- Needed: 60,000 a year, to press the safety latch of a winch hook shut.
- Datum: the latch's pivot, a 5 mm rivet, and the hook's mid-plane; x runs toward the hook's bowl.
- The rivet passes through a lug 3 mm thick. The latch is a channel, 12.2 mm wide inside, whose web has its inner face 5.7 mm below the pivot.
- The hook's shank, 9 mm thick, offers a rest about 6.5 mm above the pivot at x = 11 mm.
- The latch opens by 46 degrees toward the shank.
- Force to start it: 2 to 4 N near its free end, 34 mm from the pivot.
- Nothing may fasten the spring except its neighbours. It works in salt water and sand.

One coil beside the lug would push the latch askew. This is a double torsion spring: a coil of each hand on either side of the lug, joined by a bridge across the shank. The rivet and the bridge hold it in place.

The wire is 0.9 mm 301 stainless, which is strong when cold-drawn and needs no plating. Each coil has 3.4 turns at a mean diameter of 8 mm. It clears the rivet, and fits between lug and cheek. A 12 mm leg from each coil presses on the inside of the latch's web.

Both coils are wound 36 degrees short of their fitted position. Together they then give about 80 N mm, or 2.4 N at the latch's end. Fully open, each coil is turned by 82 degrees and the wire bears about 1300 MPa. That is high, so its life needs a test.

The part in CadQuery (millimetres):

```python
"""Latch spring, drawn as fitted, not as wound.

The origin is the brief's datum, but the axes are turned: y runs along the legs that press on the web,
9.7 degrees below the brief's x, and x points away from the shank.
"""

from math import cos, radians, sin
import cadquery as cq


def polar(radius, angle, centre=(0, 0)):
    return centre[0] + radius * cos(radians(angle)), centre[1] + radius * sin(radians(angle))


COIL_WIRE, COIL_R, COIL_PITCH, COIL_WRAP, COIL_FROM = 0.9, 4, 0.95, 1240, 2.1  # one coil each side of the boss
LEG_L = 12
KNEE_R = 2


def latch_wire():
    """Half of the double torsion spring: a leg that presses inside the latch's web, a coil, and the bridge that lies across the hook's shank."""
    coil = cq.Wire.makeHelix(
        COIL_PITCH, COIL_PITCH * COIL_WRAP / 360, COIL_R, center=cq.Vector(0, 0, COIL_FROM), lefthand=True
    ).Edges()[0]
    start, end = coil.startPoint(), coil.endPoint()
    along = cq.Vector(*polar(1, -90 - COIL_WRAP), 0)
    knee = end + along * LEG_L
    bend_from = knee - along * KNEE_R
    bend_to = knee - cq.Vector(0, 0, KNEE_R)
    return cq.Wire.assembleEdges(
        [
            cq.Edge.makeLine(cq.Vector(COIL_R, LEG_L, COIL_FROM), start),
            coil,
            cq.Edge.makeLine(end, bend_from),
            cq.Edge.makeTangentArc(bend_from, along, bend_to),
            cq.Edge.makeLine(bend_to, cq.Vector(knee.x, knee.y, 0)),
        ]
    )


spring = (
    cq.Workplane("XZ", origin=(COIL_R, LEG_L, COIL_FROM))
    .circle(COIL_WIRE / 2)
    .sweep(cq.Workplane(obj=latch_wire()), isFrenet=True, transition="transformed")
    .mirror("XY", union=True)
)

result = spring
```
